Two of these guide the table of a piezo stage, one on each side, so we need 600 a year. Each lets the table move 0.06 mm along y, and 0.15 mm at an overload stop, but holds it in every other direction. It must last 100 million strokes without grease. Along y it may resist with 1 N/µm at most, and two of them must match closely, or the table yaws.

Datum: centre of the stage's base, z up, mm. The aluminium table offers a slot 5.7 × 55.6 centred at x 18.4, with M2 threads at y ±12 and ±24.9. The aluminium frame offers two pockets at x 35.5, y ±20.4, 15.2 long and at least 5.7 wide, with M2 threads 9 apart. All seats face down at z 9. Channels at y ±20.4 join them up to z 13.3, from x 17.3 to 36.6, 4.6 wide over the seats, 3.2 between; above, a slot 1.5 wide, x 28.6–34.9, opens to z 15.5. A cover lies below at z 1.5.

Two leaves across the travel do this without friction. I make them in one piece with a bar for the table and two feet for the frame, so that their spacing comes from one milling set-up. 7075-T6 grows with its neighbours and is springy enough.

Each leaf is 0.75 mm thick, 11.5 mm long and 10 mm high, with R1.5 roots. If only the 8.5 mm between the roots bent, 0.06 mm would give 3 × 71,700 × 0.75 × 0.06 / 8.5² = 134 MPa, against a yield of 503. At the stop it is 335 MPa, still elastic. Over 100 million strokes fatigue decides: each stroke swings the stress by 67 MPa either way about a mean of 67. 7075-T6 bears 159 MPa either way for 500 million reversals about zero, and with this mean and a tensile strength of 572 about 159 × (1 − 67 / 572) = 140 MPa, twice what is asked. I expect 0.4 N/µm a leaf, 0.8 for the hinge.

Stiffness goes with thickness cubed, so flanks are held to ±0.012 mm and hinges are measured and paired. Bar and feet are 5 mm thick where the screws pass, which keeps the heads off the cover. Posts 4 mm wide hold each leaf over its main height, and a crest half fills the slot above. Foot holes are Ø2.6, so the feet can settle before they are tightened.

The model, in build123d:

```python
"""Flexure hinge. The feet lie toward +x, the bar toward -x.

x = 0 is the middle of the leaves, which lies at x 26.95 in the stage; y and z are the stage's.
"""

import math
from build123d import *

AXIS_Z = 8  # the middle of the leaves' main height
M2_CLEAR = 2.2
M2_WIDE = 2.6
LEAD_IN, POCKET_R = 0.3, 1.5
FRAME_H = 15.5
HINGE_Y = 20.4
LEAF_OUT = 34.5
LEAF_SHOWN = 5.5
LEAF_T, LEAF_L, LEAF_H, LEAF_ROOT = 0.75, 11.5, 10, 32.7  # straight at 0; 0.4 N/um each; 115 MPa at full stroke, 290 at the stop
FOOT_W, FOOT_PITCH, FOOT_Z0, FOOT_Z1, BAR_SCREW_Y = 5.6, 9, 4, 9, 12
POST_W = 4
POST_T = 3.6
POST_CHAMFER = 0.8
FOOT_L = FOOT_PITCH + FOOT_W
BAR_L = 2 * HINGE_Y + FOOT_L
HINGE_X = LEAF_ROOT - LEAF_L / 2
FOOT_X = (LEAF_L + FOOT_W) / 2
HINGE_Z0, HINGE_Z1 = AXIS_Z - LEAF_H / 2, AXIS_Z + LEAF_H / 2
HINGE_ROWS = (HINGE_Y, -HINGE_Y)


def foot_holes():
    """In a hinge's two feet, from the rear forward."""
    return [(FOOT_X, y + way * FOOT_PITCH / 2) for y in HINGE_ROWS for way in (1, -1)]


def bar_holes():
    """In a hinge's bar, under the table's M2 threads."""
    end = HINGE_Y + FOOT_PITCH / 2
    return [(-FOOT_X, y) for y in (end, BAR_SCREW_Y, -BAR_SCREW_Y, -end)]


def round_corners(sketch, where, radius):
    """Fillets the corners of a sketch that lie at the given (|x|, |y|)."""
    fillet([v for v in sketch.vertices() if math.dist((abs(v.X), abs(v.Y)), where) < 0.01], radius)


def hinge_outline():
    """The bar, two feet and the two leaves between them, with round roots."""
    with BuildSketch() as s:
        with Locations((-FOOT_X, 0)):
            SlotOverall(BAR_L, FOOT_W, rotation=90)
        with Locations(*[(0, y) for y in HINGE_ROWS]):
            Rectangle(2 * FOOT_X, LEAF_T)
            with Locations((FOOT_X, 0)):
                SlotOverall(FOOT_L, FOOT_W, rotation=90)
        for way in (1, -1):
            round_corners(s, (LEAF_L / 2, HINGE_Y + way * LEAF_T / 2), POCKET_R)
    return s.sketch


def posts_outline():
    """Round both posts of a leaf, above the faces on which bar and foot seat."""
    with BuildSketch() as s:
        Rectangle(LEAF_L + 2 * POST_T, POST_W)
        chamfer(s.vertices(), POST_CHAMFER)
    return s.sketch


def crest_outline():
    """The part of the leaf that rises to the frame's top."""
    with BuildSketch() as s:
        with Locations((LEAF_OUT - LEAF_SHOWN / 2 - HINGE_X, 0)):
            SlotOverall(LEAF_SHOWN, LEAF_T)
    return s.sketch


def toe_chamfer():
    """The lead-in round the end of a foot."""
    with BuildPart() as ring:
        with BuildSketch(Plane.XZ):
            Polygon((FOOT_W / 2 - 2 * LEAD_IN, LEAD_IN), (FOOT_W / 2 + LEAD_IN, -2 * LEAD_IN), (FOOT_W / 2 + LEAD_IN, LEAD_IN), align=None)
        revolve(axis=Axis.Z, revolution_arc=180)
    return ring.part


def hinge_toes():
    """The round ends of the feet and the bar: the middle of each, and the way along y in which it points."""
    bar = bar_holes()
    return [*zip(foot_holes(), (1, -1, 1, -1)), (bar[0], 1), (bar[-1], -1)]


rows = [(0, y) for y in HINGE_ROWS]
with BuildPart() as hinge:
    with BuildSketch(Plane.XY.offset(HINGE_Z0)):
        add(hinge_outline())
    extrude(amount=LEAF_H)
    # bar and feet are thin where the screws pass; posts between these carry the leaves
    with BuildSketch(Plane.XY.offset(HINGE_Z0)):
        Rectangle(3 * FOOT_X, 2 * BAR_L)
        with Locations(*rows):
            Rectangle(3 * FOOT_X, POST_W, mode=Mode.SUBTRACT)
    extrude(amount=FOOT_Z0 - HINGE_Z0, mode=Mode.SUBTRACT)
    with BuildSketch(Plane.XY.offset(FOOT_Z1)):
        Rectangle(3 * FOOT_X, 2 * BAR_L)
        with Locations(*rows):
            add(posts_outline(), mode=Mode.SUBTRACT)
    extrude(amount=LEAF_H, mode=Mode.SUBTRACT)
    with BuildSketch(Plane.XY.offset(HINGE_Z1)):
        with Locations(*rows):
            add(crest_outline())
    extrude(amount=FRAME_H - HINGE_Z1)
    for holes, d in ((bar_holes(), M2_CLEAR), (foot_holes(), M2_WIDE)):
        with Locations(*holes):
            Hole(d / 2)
    with Locations(*[Location((x, y, FOOT_Z1), 90 - 90 * way) for (x, y), way in hinge_toes()]):
        add(toe_chamfer(), mode=Mode.SUBTRACT)

result = hinge.part
```
